Make the open-topped tub of a drone's slide-in battery. From its nose, middle and underside, in mm: a pouch cell, 20 wide, 40 long and 7 high, lies from y 7.3 and may swell by a tenth; a circuit board, 20 by 7 by 0.8, stands across at y 4.6, with a connector in front of it, 13.6 wide, 4 high and centred at height 3.15, that faces out at the nose. The bay's guide walls are 23.4 apart and its roof is at 9.3, but from y 46 on it is open above between rails at x ±8.4; stops meet the nose at x ±9. A latch hook 8 wide hangs at y 49.4 from a tongue at height 12.75 down to 11.35. In a crash the battery pulls on the hook with 16 N, a thumb pushes it in with 50 N, and fingers must be able to pull it out. A lid 0.65 thick, with a lip that reaches 1.3 into the tub, will be welded on to close it for good. Yearly need: 100,000.

The tub is 23 by 49.1 mm outside, in PA6 for toughness. Space is short, so the sides are 0.9 mm, the floor 0.65, and the two ends, which take the loads, 1.2. With 0.1 mm of tape under the cell, the rim leaves 0.7 mm over it for swelling.

Four ribs, 20.5 mm apart, centre the cell, and two pairs of ribs form slots for the board. The connector sits in a notch in the nose wall, whose edges lean 3 degrees so that the mould can close there without a slide.

At the rear the end wall rises to 12.55 mm, 0.2 under the tongue, and gives the hook 1.2 mm to bite on. With 16 N at a lever of 3.5 mm, the wall, 16.4 wide and 1.2 thick at the rim, sees about 14 MPa. The raised wall also keeps the battery from going in upside down. A fin 8 mm long with a 4.4 mm cross bar gives fingers their hold. Nose corners of 2.5 mm and a small ramp below help it find the bay.

The model, in build123d:

```python
"""Battery case. The origin is the drone's: the nose lies at y = -19.3 and the underside at z = 17.2."""

import functools
import math
from build123d import *

DRAFT = 0.6
SHUT_OFF = 3  # the lean of an edge along which a mould's halves shut on each other
TAB_TOP = 31.4
TAB_T = 1.45
STRIKE_TOP = TAB_TOP - TAB_T - 0.2  # the hook meets the battery's strike close under the tab, so that a pull on it can't curl the tab open
RIB_T = 0.9
POLE_Z = 20.35
POLE_HALF = 6.8
RECEPTACLE_L = 4.6
RECEPTACLE_H = 4
PACK_HALF, PACK_NOSE, PACK_END, PACK_BOTTOM, PACK_NOSE_R = 11.5, -19.3, 29.8, 17.2, 2.5
PACK_WALL, PACK_END_WALL, PACK_SKIN, PACK_LEAD = 0.9, 1.2, 0.65, 1.2  # sides, both ends, floor and lid, the nose's ramps
CELL_W = 20
CELL_T = 7
TAPE_T = 0.1
SWELL = 0.1 * CELL_T  # free room over the cell
PACK_FLOOR = PACK_BOTTOM + PACK_SKIN
CELL_TOP = PACK_FLOOR + TAPE_T + CELL_T
LID_Z = CELL_TOP + SWELL
WELD_DEPTH = 1
LIP_PILOT = 0.3
CELL_PLAY, CELL_RIB_YS, CELL_RIB_TOP = 0.25, (-6, 22), 23.5  # ribs keep a cell up to 20.5 wide from under the lid's lip
STRIKE_HALF, CREST_HALF, CREST_TOP = 4.5, 8.2, 27  # the end wall rises in a crest beside the tab, and under it to the strike
WINDOW_SILL, WINDOW_PLAY = POLE_Z - RECEPTACLE_H / 2 - 0.05, 0.07  # the notch for the receptacle, at its narrowest
GRIP_L, GRIP_T, GRIP_BAR, GRIP_TOP = 8, 1.2, 4.4, 25.2  # a fin with a cross bar, to pull the battery by
GUARD_W = 20
GUARD_T = 0.8
GUARD_Y = PACK_NOSE + RECEPTACLE_L


def tan(degrees):
    return math.tan(math.radians(degrees))


def outline(points, plane=Plane.XY, radius=0):
    """A polygon through (u, v) or (u, v, corner radius); radius rounds all other corners."""
    with BuildSketch(plane) as sketch:
        Polygon(*[p[:2] for p in points], align=None)
        for p in points:
            if corner := p[2] if len(p) > 2 else radius:
                fillet(sketch.vertices().sort_by_distance((*p[:2], 0))[0], corner)
    return sketch.sketch


def both_sides(half):
    """The whole of an outline whose right half runs from the middle line to the middle line."""
    straight = [half[0][1] == half[1][1], half[-1][1] == half[-2][1]]
    return half[straight[0]:len(half) - straight[1]] + [(-p[0], *p[1:]) for p in half[-2:0:-1]]


def level(z):
    return Plane.XY.offset(z)


def drafted(plan, start, to, draft=DRAFT):
    """A prism that narrows from the height start to the height to."""
    with BuildPart() as prism:
        extrude(outline(plan, level(start)), abs(to - start), taper=draft)
        if to < start:
            mirror(about=level(start), mode=Mode.REPLACE)
    return prism.part


def across(points, plane):
    """A side view drawn right through the part."""
    with BuildPart() as prism:
        extrude(outline(points, plane), 60, both=True)
    return prism.part


def pair(shape):
    return [shape, shape.mirror(Plane.YZ)]


def rectangle(x0, y0, x1, y1):
    return [(x0, y0), (x1, y0), (x1, y1), (x0, y1)]


def pack_plan():
    return [(-PACK_HALF, PACK_NOSE, PACK_NOSE_R), (PACK_HALF, PACK_NOSE, PACK_NOSE_R), (PACK_HALF, PACK_END, 1.2), (-PACK_HALF, PACK_END, 1.2)]


def pack_mouth(grow=0):
    """The case's inside at its rim."""
    x, nose, end = PACK_HALF - PACK_WALL + grow, PACK_NOSE + PACK_END_WALL - grow, PACK_END - PACK_END_WALL + grow
    nose_r, end_r = PACK_NOSE_R - PACK_WALL + grow, max(0.4 + grow, 0.1)
    return [(-x, nose, nose_r), (x, nose, nose_r), (x, end, end_r), (-x, end, end_r)]


def pack_window():
    """The notch in the nose wall that holds the receptacle; its edges lean out toward the rim."""
    half = POLE_HALF + WINDOW_PLAY + (LID_Z - WINDOW_SILL) * tan(SHUT_OFF)
    return drafted(rectangle(-half, PACK_NOSE - 1, half, PACK_NOSE + PACK_END_WALL + 0.7), LID_Z, WINDOW_SILL, SHUT_OFF)


@functools.cache
def case_room():
    with BuildPart() as room:
        add(drafted(pack_mouth(), LID_Z, PACK_FLOOR))
        for y in (GUARD_Y - PACK_WALL, GUARD_Y + GUARD_T):  # the protection board slides down between these ribs
            add(pair(drafted(rectangle(GUARD_W / 2 - 0.8, y, PACK_HALF, y + PACK_WALL), PACK_BOTTOM, LID_Z - WELD_DEPTH - LIP_PILOT - 0.2)), mode=Mode.SUBTRACT)
        crest = CELL_W / 2 + CELL_PLAY
        lead_in = across([(crest, CELL_RIB_TOP - 1), (PACK_HALF - PACK_WALL, CELL_RIB_TOP), (crest, CELL_RIB_TOP)], Plane.XZ)
        for y in CELL_RIB_YS:
            add(pair(drafted(rectangle(crest, y - RIB_T, PACK_HALF, y + RIB_T), PACK_BOTTOM, CELL_RIB_TOP) - lead_in), mode=Mode.SUBTRACT)
        add(pack_window())
    return room.part


def strike():
    """The end wall above the rim. It takes the latch's hook, and keeps the battery from going in upside down."""
    inner = PACK_END - PACK_END_WALL
    face = [(0, LID_Z), (CREST_HALF, LID_Z), (CREST_HALF - 0.05, CREST_TOP, 0.3), (STRIKE_HALF + 1, CREST_TOP), (STRIKE_HALF, STRIKE_TOP, 0.6), (0, STRIKE_TOP)]
    side = [(inner, LID_Z), (PACK_END, LID_Z), (PACK_END, STRIKE_TOP), (inner + 0.7, STRIKE_TOP), (inner + 0.04, STRIKE_TOP - 0.45)]
    return across(both_sides(face), Plane.XZ) & across(side, Plane.YZ)


@functools.cache
def make_battery_case():
    tip = PACK_END + GRIP_L
    with BuildPart() as case:
        add(drafted(pack_plan(), LID_Z, PACK_BOTTOM))
        ramp = [(PACK_NOSE, PACK_BOTTOM), (PACK_NOSE + PACK_LEAD, PACK_BOTTOM), (PACK_NOSE, PACK_BOTTOM + PACK_LEAD / 2)]
        add(across(ramp, Plane.YZ), mode=Mode.SUBTRACT)
        grip = [(0, PACK_END - 0.5), (GRIP_T / 2, PACK_END - 0.5), (GRIP_T / 2, tip - GRIP_T), (GRIP_BAR / 2, tip - GRIP_T), (GRIP_BAR / 2, tip, 0.3), (0, tip)]
        add([drafted(both_sides(grip), GRIP_TOP, PACK_BOTTOM + 0.8), strike()])
        add(case_room(), mode=Mode.SUBTRACT)
    return case.part


result = make_battery_case()
```
